Two of these pinions turn each wheel module of a heavy carrier by meshing with a fixed ring gear of 96 teeth, module 6, 20°, profile shift −0.3, at a centre distance of 336 mm. The pinion sits on a reducer shaft of 40 mm with a 12 mm key; from the shaft's shoulder the ring's teeth reach from 0 to 50 mm, the shaft ends at 44 mm with an M12 thread for a screw and an 8 mm washer, and a rough welded plate passes over at 58 mm. Torque is 268 N m rated and 425 N m peak, in both directions, in a dusty hall; 160 a year.

A centre distance of 336 mm at module 6 asks for 112 teeth in all, so the pinion has 16. That few would be undercut by a standard hob. A profile shift of +0.3 avoids it, and balances the ring's −0.3 so that the centre distance holds.

The face is 45 mm wide. It must exceed 44 for the washer to clamp it, and with the washer it ends at 53 mm, 5 below the welded plate.

The peak load is 425 / 0.048 = 8.9 kN. Over 45 × 6 mm that is 33 MPa, or about 100 MPa at the root with a form factor of 3. Wear matters more than strength, so the teeth are hobbed in 16MnCr5 and case-hardened. The bore is ground afterwards, and has a broached keyway and 1 mm chamfers at both ends.

The model, in FreeCAD:

```python
"""Steering pinion."""

import math
import FreeCAD as App
import Part
from FreeCAD import Vector

LEAD_IN = 1
BACKLASH = 0.15
GEAR_SEAT_D = 80
KEY_W = 22
KEYWAY_R = 0.5
MOTOR_SHAFT = 40
STEER_M = 6
STEER_TEETH = 16
STEER_SHIFT = 0.3
STEER_PINION_W = 45  # its washer sweeps under the raw face of the welded pad


def polar(r, angle):
    return Vector(r * math.cos(math.radians(angle)), r * math.sin(math.radians(angle)), 0)


def teeth(m, count, shift=0.0):
    """A hobbed 20 degree spur gear with a tooth on +x: involute flanks that run into the root along the path of the hob's corner."""
    pitch, angle, depth, step = m * count / 2, math.radians(20), m * (1.25 - shift), 360 / count
    base, root, tip = pitch * math.cos(angle), pitch - depth, pitch + m * (shift + 1)
    nose, flank = 0.2 * m, []
    corner = m * (math.pi / 4 - 1.25 * math.tan(angle)) + BACKLASH / 2 - nose * math.tan(math.pi / 4 - angle / 2)
    for s in ((depth - nose) / math.tan(angle) * (k / 6) ** 1.5 for k in range(7)):
        out = 1 + nose / math.hypot(s, depth - nose)
        x, y = s * out, pitch - (depth - nose) * out
        flank.append((math.hypot(x, y), step / 2 - math.degrees(math.atan(x / y) - (s - corner) / pitch)))
    half = (m * (math.pi / 2 + 2 * shift * math.tan(angle)) - BACKLASH) / (2 * pitch) + math.tan(angle) - angle
    low, high = (math.sqrt((r / base) ** 2 - 1) for r in (flank.pop()[0], tip))
    flank += [(base * math.hypot(1, u), math.degrees(half - u + math.atan(u))) for u in (low + (high - low) * math.sqrt(k / 6) for k in range(7))]
    foot, top, edges = flank[0][1], flank[-1][1], []
    for a in (step * k for k in range(count)):
        rise, fall = Part.BSplineCurve(), Part.BSplineCurve()
        rise.interpolate([polar(r, a - b) for r, b in flank])
        fall.interpolate([polar(r, a + b) for r, b in flank])
        edges.append(rise.toShape())
        edges.append(Part.Arc(polar(tip, a - top), polar(tip, a), polar(tip, a + top)).toShape())
        edges.append(fall.toShape())
        edges.append(Part.Arc(polar(root, a + foot), polar(root, a + step / 2), polar(root, a + step - foot)).toShape())
    return Part.Face(Part.Wire(edges))


KEYWAYS = {GEAR_SEAT_D: (KEY_W, 45.4), MOTOR_SHAFT: (12, 23.3)}  # DIN 6885: width, and depth from the axis
outline = teeth(STEER_M, STEER_TEETH, STEER_SHIFT)
width = STEER_PINION_W
bore = MOTOR_SHAFT
lead = LEAD_IN

key, reach = KEYWAYS[bore]
part = outline.extrude(Vector(0, 0, width))

hole = Part.makeCylinder(bore / 2, width - 2 * lead, Vector(0, 0, lead)).multiFuse([
    Part.makeCone(bore / 2 + lead, bore / 2, lead),
    Part.makeCone(bore / 2, bore / 2 + lead, lead, Vector(0, 0, width - lead)),
])
part = part.cut(hole)

keyway = Part.makeBox(reach, key, width, Vector(0, -key / 2, 0))
corners = [e for e in keyway.Edges if e.CenterOfMass.x > reach - 0.01 and e.BoundBox.ZLength > width / 2]
keyway = keyway.makeFillet(KEYWAY_R, corners)
part = part.cut(keyway)

result = part
Part.show(result)
```
